This left half of a closed housing carries a toy excavator's boom and the gears that rock it; 200,000 are needed a year, for sandy play. From the boom's pivot, with x rearwards, y up and z left of the joint with the right half, a 26 mm boom drum reaches z 8 and its 7 mm trunnion z 11.8, loaded with up to 110 N; 2 mm gear shafts end at z 18 at (48.9, -20.5), (55.3, -12.3) and (37.9, -14.5), with gears up to z 15.9, 12.5 and 13.3. A motor enters from the left at (38.4, -21.8), 20.1 mm long in x by 15.1 mm in y with a 6.15 mm nose, its pinion starting at z 17.1; a rib on the deck, at z 46.5, stands 0.2 mm behind the motor's tail and keeps it in; a cylinder eye swings on a 2.5 mm pin at (-31, -21) from z 10.4, and a deck post at x 22, z 22.2 ends at y -24 and takes a 2.3 mm screw.

Every shaft runs along z, so the half parts on its joint and all seats draw straight out. That suits moulded ABS.

The housing has two depths: 8.2 mm inside beside the boom, to keep it slim, and 17.4 mm behind, where the gears stack up. The wall round the drum is open in front and above for the boom to swing.

- The trunnion's bore is 7.12 mm at its mouth. Over about 2.8 mm of contact, 110 N gives 5.6 MPa.
- Bosses with 2.05 mm seats stop 0.15 mm short of each gear stack, so they also set its end play.
- The motor sits 9 mm deep in a socket of 20.15 x 15.15 mm, whose flats keep it from turning.
- Three screw posts stand 0.8 mm past the joint and register the right half.
- A slotted foot takes the deck screw. A floor flange beside the boom keeps sand from the deck below.

The model, in CadQuery:

```python
"""Gearbox left."""

import math
import cadquery as cq

WALL = 1.5
DRAFT = 1
CORE_DRAFT = 0.6
LEAST_DRAFT = 0.5
PILOT, CLEARANCE = 1.85, 2.6
POST, SPIGOT_STEP = 4.7, 0.8
LEAD_IN, SHUT_DRAFT = 0.4, 3
KNURLED_SEAT = 2.46
MODULE = 0.5
PINION_TEETH, WHEEL_TEETH, CLUTCH_TEETH, CRANK_TEETH = 10, 32, 40, 48
GEAR_STEP = 3.4
SHAFT_SEAT = 2.05
CENTRES = MODULE * (PINION_TEETH + WHEEL_TEETH) / 2
MOTOR_D = 20.1
MOTOR_FLATS = 15.1
MOTOR_NOSE = 6.15
LIFT_BASE = (-31, -21)
DRUM, TRUNNION, TRUNNION_END = 13, 7, 11.8  # the boom's foot is a drum that fills the gearbox's mouth
LIFT_FACE = 10.3
CRANK_AT = (23.5, -16)
PIN_PLAY = 0.12
BOX_IN, BOX_WIDE, BOX_X, BOX_Y = 8.2, 17.4, (17.4, 66), (-31, -1.5)
BOX_SCREWS = [(-21.5, -24.5), (0, -26.6), (61.8, -26.8)]
HUMP, MOUTH = DRUM + 0.25 + WALL, (48, 196)  # the wall round the boom's drum, and the angles between which it is open
BOX_FLOOR = (-34.6, 14.3, 15.8)  # front, rear and half width of the flanges that floor the boom's bay
BOX_FEET, BOX_FOOT_Y = [22], -24  # x
ARM_GEAR_ZS = [15.9 - k * GEAR_STEP for k in range(3)]
CLUTCH_SPRING = (5.8, 0.55, 6.5, 10.7)  # outside, wire, fitted, free
CLUTCH_NECK = (4, 1.1)


def polar(r, angle, about=(0, 0)):
    return about[0] + r * math.cos(math.radians(angle)), about[1] + r * math.sin(math.radians(angle))


def bearing(a, b):
    return math.degrees(math.atan2(b[1] - a[1], b[0] - a[0]))


CLUTCH_AT = polar(MODULE * (PINION_TEETH + CRANK_TEETH) / 2, 6, CRANK_AT)
FIRST_AT = polar(MODULE * (PINION_TEETH + CLUTCH_TEETH) / 2, -29, CLUTCH_AT)
SECOND_AT, ARM_MOTOR_AT = polar(CENTRES, 52, FIRST_AT), polar(CENTRES, 187, FIRST_AT)


def wrap(circles, grow=0):
    """The outline that a belt takes round circles (x, y, r), grown all round."""
    circles = [(x, y, r + grow) for x, y, r in circles]
    normals = [bearing(a, b) - math.degrees(math.acos((a[2] - b[2]) / math.dist(a[:2], b[:2]))) for a, b in zip(circles, circles[1:] + circles[:1])]
    edges = []
    for k, c in enumerate(circles):
        start, end, following = normals[k - 1], normals[k], circles[(k + 1) % len(circles)]
        sweep = (end - start) % 360 - 360 * (c[2] < 0)
        if c[2]:
            edges.append(cq.Edge.makeThreePointArc(*(cq.Vector(*polar(c[2], start + sweep * part, c), 0) for part in (0, 0.5, 1))))
        edges.append(cq.Edge.makeLine(cq.Vector(*polar(c[2], end, c), 0), cq.Vector(*polar(following[2], end, following), 0)))
    return cq.Wire.assembleEdges(edges)


def rect(x0, x1, y0, y1, r=0):
    return wrap([(x0 + r, y0 + r, r), (x1 - r, y0 + r, r), (x1 - r, y1 - r, r), (x0 + r, y1 - r, r)])


def prism(outline, z0, z1, draft):
    """A solid from z0 to z1 that narrows toward z1 by the draft; outline(inset) gives its section."""
    inset = abs(z1 - z0) * math.tan(math.radians(draft))
    sections = [outline(0).translate(cq.Vector(0, 0, z0)), outline(inset).translate(cq.Vector(0, 0, z1))]
    return cq.Solid.makeLoft(sections, True)


def block(x0, x1, y0, y1, z0, z1, draft, r=0):
    return prism(lambda i: rect(x0 + i, x1 - i, y0 + i, y1 - i, r - i if r else 0), z0, z1, draft)


def peg(d, at, z0, z1, draft=0):
    """A round solid from z0 to z1; it narrows toward z1 by the draft."""
    height, foot, way = abs(z1 - z0), cq.Vector(*at, z0), cq.Vector(0, 0, math.copysign(1, z1 - z0))
    if draft:
        return cq.Solid.makeCone(d / 2, d / 2 - height * math.tan(math.radians(draft)), height, foot, way)
    return cq.Solid.makeCylinder(d / 2, height, foot, way)


def flatted(d, flats, at, z0, z1, draft):
    """A peg with two flats, which run along x."""
    slab = block(at[0] - d, at[0] + d, at[1] - flats / 2, at[1] + flats / 2, z0, z1, draft)
    return cq.Workplane(obj=peg(d, at, z0, z1, draft)).intersect(slab)


def bore(d, at, mouth, floor, draft=0):
    """The tool for a hole with a lead-in."""
    lead_in = peg(d + 2 * LEAD_IN, at, mouth, mouth + math.copysign(LEAD_IN + 0.1, floor - mouth), 45)
    return cq.Workplane(obj=peg(d, at, mouth, floor, draft)).union(lead_in)


def gearbox_outline():
    (_, rear), (bottom, top) = BOX_X, BOX_Y
    return [(*LIFT_BASE, 4.5), (-27, bottom + 2, 2), (rear - 2.5, bottom + 2.5, 2.5), (rear - 2.5, top - 2.5, 2.5), (-9.5, top - 3.5, 3.5), (-18, -12.5, -4)]


def gearbox_form(inset=0):
    height = BOX_IN + WALL - inset
    return (
        cq.Workplane(obj=prism(lambda i: wrap(gearbox_outline(), -inset - i), 0, height, CORE_DRAFT))
        .union(peg(2 * (HUMP - inset), (0, 0), 0, height, CORE_DRAFT))
        .union(block(BOX_X[0] + inset, BOX_X[1] - inset, BOX_Y[0] + inset, BOX_Y[1] - inset, 0, BOX_WIDE + 1.6 - inset * 1.6 / WALL, CORE_DRAFT, 2.5 - inset))
    )


def mouth_wedge():
    """The opening for the boom, whose two sides lean inward by the shut-off draft."""
    middle, half_angle = sum(MOUTH) / 2, math.radians(MOUTH[1] - MOUTH[0]) / 2
    sections = []
    for z in (0, BOX_IN):
        apex = polar(z * math.tan(math.radians(SHUT_DRAFT)) / math.sin(half_angle), middle)
        corners = [apex] + [polar(5 * HUMP, angle, apex) for angle in MOUTH]
        sections.append(cq.Wire.makePolygon([cq.Vector(*p, z) for p in corners], close=True))
    return cq.Solid.makeLoft(sections, True)


MOTOR_FACE = BOX_WIDE + 1.6
ARM_SHAFT_Z = (-6, 18)
CLUTCH_WHEEL_Z = ARM_GEAR_ZS[2] - GEAR_STEP
CLUTCH_WASHER_Z = CLUTCH_WHEEL_Z + CLUTCH_SPRING[2]
CLUTCH_END = CLUTCH_WASHER_Z + CLUTCH_NECK[1]

outside, shafts = BOX_IN + WALL, (FIRST_AT, SECOND_AT, CLUTCH_AT)

half = (
    gearbox_form()
    .union(block(*BOX_FLOOR[:2], BOX_Y[0], BOX_Y[0] + WALL, 0, BOX_FLOOR[2], LEAST_DRAFT))
    .cut(gearbox_form(WALL))
    .cut(mouth_wedge())
)

# Bearing of the boom's trunnion
half = (
    half.union(peg(TRUNNION + 3.2, (0, 0), outside, TRUNNION_END + WALL, DRAFT))
    .cut(bore(TRUNNION + PIN_PLAY, (0, 0), BOX_IN, TRUNNION_END + 0.3, LEAST_DRAFT))
)

# Press seat at the lift's base: straight where it grips, and opening toward its mouth
half = (
    half.union(peg(6.4, LIFT_BASE, 4.2, BOX_IN + 0.2, -CORE_DRAFT))
    .union(peg(7, LIFT_BASE, outside, LIFT_FACE))
    .cut(peg(KNURLED_SEAT, LIFT_BASE, 4.2, 4.2 + 4))
    .cut(peg(KNURLED_SEAT + 0.04, LIFT_BASE, 4.2 + 4, LIFT_FACE, -LEAST_DRAFT))
)

# Feet: channels with a slot for a screw
for x in BOX_FEET:
    z0, z1 = MOTOR_FACE - 0.3, MOTOR_FACE + 6
    channel = (
        cq.Workplane(obj=block(x - 4.2, x + 4.2, BOX_FOOT_Y, BOX_FOOT_Y + 5, z0, z1, LEAST_DRAFT))
        .cut(block(x - 3, x + 3, BOX_FOOT_Y + 1.8, BOX_FOOT_Y + 7, z0, z1, -LEAST_DRAFT))
    )
    screw_slot = (
        cq.Workplane("XZ")
        .workplane(offset=-BOX_FOOT_Y - 3)
        .center(x, MOTOR_FACE + 5.6)
        .slot2D(4.8 + CLEARANCE, CLEARANCE, 90)
        .extrude(4)
    )
    half = half.union(channel).cut(screw_slot)

# Screw posts with pilot holes, and the webs that carry them
half = (
    half.union(block(BOX_SCREWS[2][0] - 1.9, BOX_X[1] - 1, BOX_Y[0] + 1, BOX_SCREWS[2][1] + 1.9, 0, BOX_WIDE + 0.2, -LEAST_DRAFT, 1))
    .union(block(BOX_SCREWS[1][0] - 2.1, BOX_SCREWS[1][0] + 2.1, BOX_Y[0] + 1, BOX_SCREWS[1][1], 0, BOX_IN + 0.2, -LEAST_DRAFT))
)
for at, root in zip(BOX_SCREWS, (BOX_IN, BOX_IN, BOX_WIDE)):
    half = (
        half.union(peg(POST, at, -SPIGOT_STEP, root + 0.2, -CORE_DRAFT))
        .cut(peg(PILOT, at, -SPIGOT_STEP, -SPIGOT_STEP + 7.4, LEAST_DRAFT))
    )
half = half.cut(peg(2.8, BOX_SCREWS[2], MOTOR_FACE, 8.2, CORE_DRAFT))

# Socket of the motor
half = (
    half.union(flatted(MOTOR_D + 3, MOTOR_FLATS + 2.7, ARM_MOTOR_AT, BOX_WIDE, MOTOR_FACE + 9, CORE_DRAFT))
    .cut(flatted(MOTOR_D + 0.05, MOTOR_FLATS + 0.05, ARM_MOTOR_AT, MOTOR_FACE, MOTOR_FACE + 9, -CORE_DRAFT))
    .cut(bore(MOTOR_NOSE + 0.1, ARM_MOTOR_AT, MOTOR_FACE, BOX_WIDE))
)

# Seats of the shafts
for at, end, d in zip(shafts, (ARM_GEAR_ZS[0] + 0.15, ARM_GEAR_ZS[1] + 0.15, CLUTCH_END + 0.15), (4.6, 3.9, 5.6)):
    half = (
        half.union(peg(d, at, end, BOX_WIDE + 0.2, -LEAST_DRAFT))
        .cut(bore(SHAFT_SEAT, at, end, ARM_SHAFT_Z[1] + 0.05))
    )

result = half
```
